In a direct-drive camera axis, this part clamps the inner rings of two angular-contact bearings and their spacers on a hollow shaft. It also carries the code ring of the encoder. Distances run from the rear bearing's outer face toward the shaft's end.

- Shaft: M60 x 1 thread, from 1 to 8 mm.
- Bearing: the inner ring may be touched up to 66 mm diameter; the outer ring beyond it stands still.
- Code ring: 72 mm bore, 84 mm outside, 3 mm thick, lying from 4 to 7 mm. It must run true, because the read head sits 0.4 mm from its rim.
- A fixed guard starts at 8.8 mm.
- It must draw up a stack that is 0.01 mm short, and stay tight under reversing torque.
- Load: up to 5 kN along the shaft; at one axis the whole head hangs on it.
- Clean, dry space; 75 a year.

Two jobs meet in one turned 6061 ring, 8 mm long, which ends 0.8 mm before the guard.

The thread and the face that presses on the bearing are cut in one chucking, so the face stands square to the thread and doesn't bend the preload. That face is a land of 66 mm diameter and 1.5 mm height; it touches the inner ring only. About six turns of thread carry the 5 kN at 9 MPa of shear.

Behind it a 76 mm collar gives the code ring its axial stop, 4 mm from the bearing. The ring is bonded on a seat of 71.94 mm, which leaves 0.06 mm for adhesive.

There is no room for flats or a hexagon under the code ring, so two 3 mm holes in the end face, 66 mm apart, take a pin spanner. Thread locker keeps the nut from turning back.

The model, in FreeCAD:

```python
"""Ring nut. The rear bearing's outer face is at z = 6, and the shaft's end lies toward -z."""

import FreeCAD as App
import Part
from FreeCAD import Vector

UP = Vector(0, 0, 1)
BEARING_BORE = 60
REAR_BEARING_Z = 6
INNER_LAND_D = 66
ENCODER_BORE = 72
ENCODER_Z = -1
ENCODER_T = 3


def turned(points):
    """A solid of revolution about z from the corners (r, z) of its section."""
    corners = [Vector(r, 0, z) for r, z in points]
    profile = Part.Face(Part.makePolygon(corners + corners[:1]))
    return profile.revolve(Vector(0, 0, 0), UP, 360)


RING_NUT_Z = ENCODER_Z - 1
RING_NUT_PINS = [(33, 0), (-33, 0)]
RING_NUT_R = (ENCODER_BORE - 0.06) / 2
RING_NUT_CHAMFER = 0.5
RING_NUT_SECTION = [(BEARING_BORE / 2, RING_NUT_Z),
                    (RING_NUT_R - RING_NUT_CHAMFER, RING_NUT_Z), (RING_NUT_R, RING_NUT_Z + RING_NUT_CHAMFER),
                    (RING_NUT_R, ENCODER_Z + ENCODER_T), (38, ENCODER_Z + ENCODER_T),
                    (38, REAR_BEARING_Z - 1.5), (INNER_LAND_D / 2, REAR_BEARING_Z - 1.5),
                    (INNER_LAND_D / 2, REAR_BEARING_Z), (BEARING_BORE / 2, REAR_BEARING_Z)]

part = turned(RING_NUT_SECTION)
for x, y in RING_NUT_PINS:
    part = part.cut(Part.makeCylinder(3 / 2, 3.5, Vector(x, y, RING_NUT_Z), UP))

result = part
Part.show(result)
```
